- Shields a small air cylinder from spray and garnet, on a hopper that swings with a robot arm.
- Datum: the cylinder's axis and its front face.
- Cylinder: 47 mm square, 140 mm long. Its air fitting stands out sideways to 55.5 mm from the axis; the hose runs forward from it and out through the front plate.
- Front: a flat stainless plate at the datum, against which the cover seats.
- Rear: a flat stainless plate 200 mm back is joined to the cover for good. One central screw holds both on, and a pillar behind the cylinder takes its force.
- The cover must pull off rearward over cylinder and fitting.
- 100 needed yearly.

A cover that slides off in one piece wants a straight, constant section. Square box tube is that already, so a length is sawn off and nothing has to be folded.

The air fitting decides the size. It reaches 55.5 mm from the axis, and a 120 mm box with a 2 mm wall has 58 mm inside, so it passes with 2.5 mm to spare.

The length is 200 mm, from front plate to rear plate. The pillar takes the screw's force, so the wall carries only its own weight, and 2 mm is enough to weld the rear plate on cleanly. Stainless 304 needs no paint that grit would wear off. Both sawn ends are broken 0.3 mm inside and out.

CAD program (build123d, mm):

```python
"""Gate box, along the cylinder's axis: its rear end is at z = 0, and the datum, the cylinder's front face, at z = 200."""

import math
from build123d import *

EDGE_BREAK = 0.3  # off the cut edges that a hand meets
CONE_DEPTH = 0.5 / math.tan(math.radians(30))  # of a 60 degree cone, for each mm of diameter


def steps(start, *runs):
    """(diameter, z) points of plain steps, each given as (diameter, where it ends)."""
    ends = [start, *(z for _, z in runs)]
    return tuple(p for (d, z), before in zip(runs, ends) for p in ((d, before), (d, z)))


GATE_BOX = (120, 2, 200)


def outline(points, radius=0):
    """A face through points (x, y) or (x, y, corner radius)."""
    if sum(a[0] * b[1] - b[0] * a[1] for a, b in zip(points, (*points[1:], points[0]))) < 0:
        points = points[::-1]
    with BuildSketch() as sketch:
        Polygon(*(p[:2] for p in points), align=None)
        for p in points:
            if r := p[2] if len(p) > 2 else radius:
                fillet(sketch.vertices().sort_by_distance((*p[:2], 0))[0], r)
    return sketch.face()


def spin(points, plane=Plane.XY, mode=Mode.ADD):
    """Revolves a section of (radius, height) about the plane's normal."""
    return revolve(plane.location * (Plane.XZ * outline(points)), Axis(plane.origin, plane.z_dir), mode=mode)


def drill(*drillings):
    """Tapped holes stand at their major diameter; blind ones end in the drill's point of 118 degrees."""
    for hole in drillings:
        stages = [*([hole.sunk] if hole.sunk else []), *([(hole.d, hole.thread)] if hole.thread else []), (hole.core, hole.depth)]
        tip = hole.depth + (0 if hole.flat else 0.3 * hole.core)
        wall = ((hole.cone, 0), *steps(CONE_DEPTH * (hole.cone - hole.d), *stages)) if hole.cone else steps(0, *stages)
        tool = spin([(0, 0), *((d / 2, -z) for d, z in wall), (0, -tip)], mode=Mode.PRIVATE)
        add([hole.plane.location * Pos(*p) * tool for p in hole.points], mode=Mode.SUBTRACT, clean=False)


def box_tube(w, h, wall, length, drillings=()):
    """Its sawn ends are broken inside and out."""
    with BuildPart() as part:
        with BuildSketch():
            RectangleRounded(w, h, 2 * wall)
            RectangleRounded(w - 2 * wall, h - 2 * wall, wall, mode=Mode.SUBTRACT)
        extrude(amount=length)
        chamfer(part.faces().filter_by(Axis.Z).edges(), EDGE_BREAK)
        drill(*drillings)
    return part.part


result = box_tube(GATE_BOX[0], *GATE_BOX)
```
